This shaft carries a cam and a free-running gear in a small plastic gearbox, turning at 25 rpm. Positions are along its axis from the gearbox's parting plane.

- Plain plastic bearings, bore 4.15 mm: from -18.8 to -14.8, and from 9.5 to 18.8. Both are closed at their outer ends.
- The cam, of nylon (PA6), is pressed on from -14.5 to -9.5; its bore there is 3.92 mm. From -9.5 to 3.7 its hub clears the shaft, with a bore of 4.05 mm or more.
- The gear turns freely between 4 and 8, bore 4.15 mm, with a hub face 7.4 mm across at 8.
- A spring between cam and gear pushes them apart with 23 N. The shaft must hold the gear at 8, and the cam in its place.
- Worst load: 250 N across the shaft at the cam's middle, -12, while it stands still.
- Greased, indoors. Yearly need: 20,000.

The bores call for a 4 mm shaft, which leaves 0.15 mm of running play. Taking the bearings at mid-length, 250 N at the cam bends it with 250 x 4.65 x 26 / 30.65 = 990 N mm, or about 160 MPa. Plain low-carbon steel bears that, so no hardening is needed.

The gear needs a shoulder at 8 mm. A collar 7 mm across and 1.2 mm wide gives it one. The spring's 23 N spreads over 25 mm² there, under 1 MPa, and 0.3 mm remains to the next bearing.

The same 23 N pushes the cam the other way, and a smooth seat doesn't hold it safely. Once the nylon has relaxed, its 0.08 mm squeeze presses with about 4 MPa on 63 mm²; at a greasy friction of 0.12 that holds 30 N, and only 19 N if the bore is 0.03 mm too wide. So the seat has a fine diamond knurl from -14.5 to -9.5, rolled up to 4.1 mm across after heading. Its crests bite 0.09 mm into the nylon, and to slide, the cam would have to shear the nylon between them. Over half the seat, 31 mm², 23 N is under 1 MPa, and nylon bears more than 20. The grooves leave about 3.9 mm of steel, which the 250 N bends with 170 MPa; plain steel bears that too. The gear's 4.15 mm bore still passes over the knurl, and the cam's hub, 4.05 mm at its narrowest, gives by 0.05 mm on its way. The model shows the knurl as a plain band as wide as its crests.

The collar's extra metal equals only 2.5 mm of 4 mm wire, so it can be upset in one blow. Turning would start from 7 mm bar and cut most of it away. The shaft is 37 mm long, with 0.3 mm free at each end, and its ends are chamfered by 0.3 mm to enter the cam and the bearings. Nickel plating keeps rust off.

CAD program (CadQuery, mm):

```python
"""Camshaft."""

import cadquery as cq

CAMSHAFT_D = 4
GEAR_Z = 4
GEAR_WIDE = 4
CAMSHAFT_ENDS = (-18.5, 18.5)
COLLAR_D = 7
COLLAR_WIDE = 1.2
KNURL, KNURL_D = (-14.5, -9.5), 4.1  # a fine diamond knurl holds the cam; it is drawn as a plain band, as wide as its crests
CAMSHAFT_PROFILE = [(0, CAMSHAFT_ENDS[0]), (CAMSHAFT_D / 2 - 0.3, CAMSHAFT_ENDS[0]), (CAMSHAFT_D / 2, CAMSHAFT_ENDS[0] + 0.3),
                    (CAMSHAFT_D / 2, KNURL[0]), (KNURL_D / 2, KNURL[0]), (KNURL_D / 2, KNURL[1]), (CAMSHAFT_D / 2, KNURL[1]),
                    (CAMSHAFT_D / 2, GEAR_Z + GEAR_WIDE), (COLLAR_D / 2, GEAR_Z + GEAR_WIDE),
                    (COLLAR_D / 2, GEAR_Z + GEAR_WIDE + COLLAR_WIDE), (CAMSHAFT_D / 2, GEAR_Z + GEAR_WIDE + COLLAR_WIDE),
                    (CAMSHAFT_D / 2, CAMSHAFT_ENDS[1] - 0.3), (CAMSHAFT_D / 2 - 0.3, CAMSHAFT_ENDS[1]), (0, CAMSHAFT_ENDS[1])]

result = cq.Workplane("XZ").polyline(CAMSHAFT_PROFILE).close().revolve(360, (0, 0, 0), (0, 1, 0))
```
